At the first turning seam of a painting robot's wrist, one ring must hold the main bearing in its housing and carry the seal against thinner and paint.

Along the axis from the bearing's front face, in mm, forward positive:
- Bearing outer ring Ø126. Only the part of its face outside Ø121 may be touched.
- The housing's front face is at -2.2. It is about Ø146 outside and can be tapped.
- A Ø115 steel track turns inside. Its lip seal is 115 × 123 × 4 and goes in from the front.
- The turning part of Ø146 starts at +8, so nothing may stand beyond that.
- Tilting moment on the bearing: 150 N m, with acceleration.
- Fitters need a mark on the outside to find the axis's zero. It pairs with a dimple on the turning part, which at zero stands 101° from the arm's underside, anticlockwise seen from the front.

Make 400 a year.

Everything here is round and lightly loaded, so the cap is turned from 6061 tube and drilled.

A narrow face between Ø121 and Ø126 presses on the bearing's outer ring. Inside that, the metal is set back 0.7 mm to clear the moving parts. A skirt reaches 2 mm back over the bearing's Ø126 and centres the cap. It stops 0.2 mm short of the housing, so the screws always clamp the bearing. Liquid gasket that withstands thinner fills this gap, which would otherwise let thinner in behind the seal.

From the front, a pocket of Ø123 × 4 mm takes the seal. The bore is Ø116, 0.5 mm clear of the track. The front ends at 7.5 mm, which leaves a 0.5 mm seam.

Eight M4 screws stand on a 135 mm circle. The moment loads the worst one with 4 × 150 ÷ (8 × 0.135) = 560 N. Their counterbores sink the heads just below the front face. A 2 mm dimple on the rim marks zero. The screws would let the cap sit eight ways round, so it is turned to bring the dimple to 101° before they go in.

The model, in build123d:

```python
"""R cap. z runs forward, and the bearing's front face is at z = -78."""

import math
from collections import namedtuple
from build123d import *

CLEAR = {3: 3.4, 4: 4.5, 5: 5.5, 6: 6.6, 8: 9, 10: 11, 12: 13.5, 16: 17.5, 20: 22}  # ISO 273
EDGE = 0.5
LEAD = 1
LEAD_SLOPE = math.tan(math.radians(30))
WRIST_R = 73
WRIST_NOSE = -78
SLIM = (110, 126, 8)
WRIST_SEAL = (115, 123, 4)
CAP_PILOT = 2
R_MARK = 101
CAP_W = 7.5
TO_X = Rot(0, 90, 0)


def polar(r, degrees):
    return r * math.cos(math.radians(degrees)), r * math.sin(math.radians(degrees))


def evenly(count, first=0):
    return [first + 360 * k / count for k in range(count)]


def up(z, x=0, y=0):
    return Pos(x, y, z)


def radial(r, z, angle):
    return Rot(0, 0, angle) * Pos(r, 0, z) * TO_X


def circle_of(face, diameter, angles):
    return [face * Pos(*polar(diameter / 2, a)) for a in angles]


def on(frame, places, lift=0):
    return [frame * place * up(lift) for place in places]


def outline(circles, inset=0):
    """The face inside a string drawn tight round circles, which are listed anticlockwise."""
    circles = [(x, y, r - inset) for x, y, r in circles]
    if len(circles) == 1:
        return Face(Wire.make_circle(circles[0][2], Plane((*circles[0][:2], 0))))
    pairs = list(zip(circles, circles[1:] + circles[:1]))
    normals = [math.degrees(math.atan2(b[1] - a[1], b[0] - a[0]) - math.acos((a[2] - b[2]) / math.dist(a[:2], b[:2]))) for a, b in pairs]
    edges = []
    for k, (a, b) in enumerate(pairs):
        turn = (normals[k] - normals[k - 1]) % 360
        arc = [Vector(*a[:2]) + Vector(*polar(a[2], normals[k - 1] + turn * t)) for t in (0, 0.5, 1)]
        edges += [Edge.make_three_point_arc(*arc), Edge.make_line(arc[2], Vector(*b[:2]) + Vector(*polar(b[2], normals[k])))]
    return Face(Wire(edges))


def lofted(sections, ruled=False):
    return Solid.make_loft([section.outer_wire() for section in sections], ruled)


def prism(face, circles, height, inset=0, draft=0):
    """An outline drawn up from a face, leaning in by the draft."""
    if draft:
        return lofted([face * outline(circles, inset), face * up(height) * outline(circles, inset + abs(height) * math.tan(math.radians(draft)))], True)
    return face * Solid.extrude(outline(circles, inset), (0, 0, height))


def rod(face, radius, height):
    return face * Solid.make_cylinder(radius, height)


def broken(profile, edge=EDGE):
    """A half section (radius, z), anticlockwise, with a lead-in chamfer on each square outer corner; a third number sets a corner's own."""
    points = []
    for a, b, c in zip(profile[-1:] + profile[:-1], profile, profile[1:] + profile[:1]):
        u, v = Vector(b[0] - a[0], b[1] - a[1]), Vector(c[0] - b[0], c[1] - b[1])
        size = b[2] if len(b) > 2 else edge * (min(u.length, v.length) > 2.2 * edge)
        u, v = u.normalized(), v.normalized()
        if size and b[0] > 0 and u.cross(v).Z > 0.99:
            points += [(b[0] - size * u.X, b[1] - size * u.Y), (b[0] + size * v.X, b[1] + size * v.Y)]
        else:
            points.append(b[:2])
    return points


def half_section(profile, edge=EDGE):
    return Face(Wire.make_polygon([(r, 0, z) for r, z in broken(profile, edge)]))


def turned(face, profile):
    return face * Solid.revolve(half_section(profile, 0), 360, Axis.Z)


def sleeve(inner, outer, z0, z1):
    return [(inner, z0), (outer, z0), (outer, z1), (inner, z1)]


Holes = namedtuple("Holes", "name places d depth kind through pitch flat", defaults=("drill", False, None, False))  # kind: drill, ream or tap; flat: its floor
Spots = namedtuple("Spots", "name places d height")  # counterbores and spot faces, from their floor up
Recess = namedtuple("Recess", "name face circles height cored fit lead", defaults=(None, False, 0))  # from its floor up; cored: the width of that floor
Spigot = namedtuple("Spigot", "name face d outer height lead", defaults=(LEAD,))  # a round boss that is left standing


def clearance(name, places, d, depth):
    return Holes(name, places, CLEAR[d], depth, through=True)


def index_mark(place):
    """One of two dimples that line up at an axis's zero. They tell the motor's turn, and its encoder the rest"""
    return Holes("index mark", [place], 2, 0.5)


def lead_in(f):
    """The wall of a bore or a spigot from its floor up, with its lead-in."""
    r, flare = (f.d / 2, -f.lead * LEAD_SLOPE) if isinstance(f, Spigot) else (f.circles[0][2], f.lead * LEAD_SLOPE)
    return [(r, 0), (r, f.height - f.lead), (r + flare, f.height)]


def pilot_of(holes):
    """The drill that goes first, and how much deeper it goes in a blind hole."""
    if holes.kind == "tap":
        return round(holes.d - holes.pitch + 0.01, 1), 2 * holes.pitch
    return (round(holes.d - (0.2 if holes.d < 13 else 0.5), 1), 0.6) if holes.kind == "ream" else (holes.d, 0)


def hole_section(holes):
    r, depth = holes.d / 2, holes.depth
    if holes.through:
        return sleeve(0, r, -depth, 0)
    pilot, extra = pilot_of(holes)[0] / 2, pilot_of(holes)[1]
    return [(0, -depth - extra - 0.6 * pilot * (not holes.flat)), *([(pilot, -depth - extra), (pilot, -depth)] if extra else []), (r, -depth), (r, 0), (0, 0)]


def machine(features):
    """Cuts the features from the part that is being built."""
    holes = []
    for f in features:
        if isinstance(f, Holes):
            holes += [turned(place, hole_section(f)) for place in f.places]
        elif isinstance(f, Spots):
            add([rod(place, f.d / 2, f.height) for place in f.places], mode=Mode.SUBTRACT)
        elif isinstance(f, Spigot):
            add(turned(f.face, [(f.outer / 2, 0), (f.outer / 2, f.height), *lead_in(f)[::-1]]), mode=Mode.SUBTRACT)
        elif isinstance(f, Recess) and f.lead:
            add(turned(f.face, [(0, 0), *lead_in(f), (0, f.height)]), mode=Mode.SUBTRACT)
        else:
            add(prism(f.face, f.circles, f.height), mode=Mode.SUBTRACT)
    if holes:
        add(holes, mode=Mode.SUBTRACT)


R_CAP_HOLES = circle_of(Pos(), 135, evenly(8))


def cap_section(seal, bearing, outer, z):
    """A ring that clamps a bearing's outer ring and holds its lip seal."""
    land, seal_z = seal[0] / 2, z + CAP_W - seal[2]
    return [(land + 0.5, z + 0.7), (land + 3, z + 0.7), (land + 3, z), (bearing[1] / 2, z), (bearing[1] / 2, z - CAP_PILOT), (outer, z - CAP_PILOT), (outer, z + CAP_W),
            (seal[1] / 2, z + CAP_W), (seal[1] / 2, seal_z), (land + 0.5, seal_z)]


def cap_screws(holes, z):
    return [Spots("screw seats", on(up(z + 3.3), holes), 7.5, CAP_W - 3.3), clearance("screws", on(up(z + 3.3), holes), 4, 3.3 + CAP_PILOT)]


R_CAP = cap_section(WRIST_SEAL, SLIM, WRIST_R, WRIST_NOSE)
R_CAP_CUTS = [*cap_screws(R_CAP_HOLES, WRIST_NOSE), index_mark(radial(WRIST_R, WRIST_NOSE + CAP_W - 2.5, R_MARK))]
profile = R_CAP
features = R_CAP_CUTS

with BuildPart() as piece:
    revolve(half_section(profile), Axis.Z)
    machine(features)

result = piece.part
```
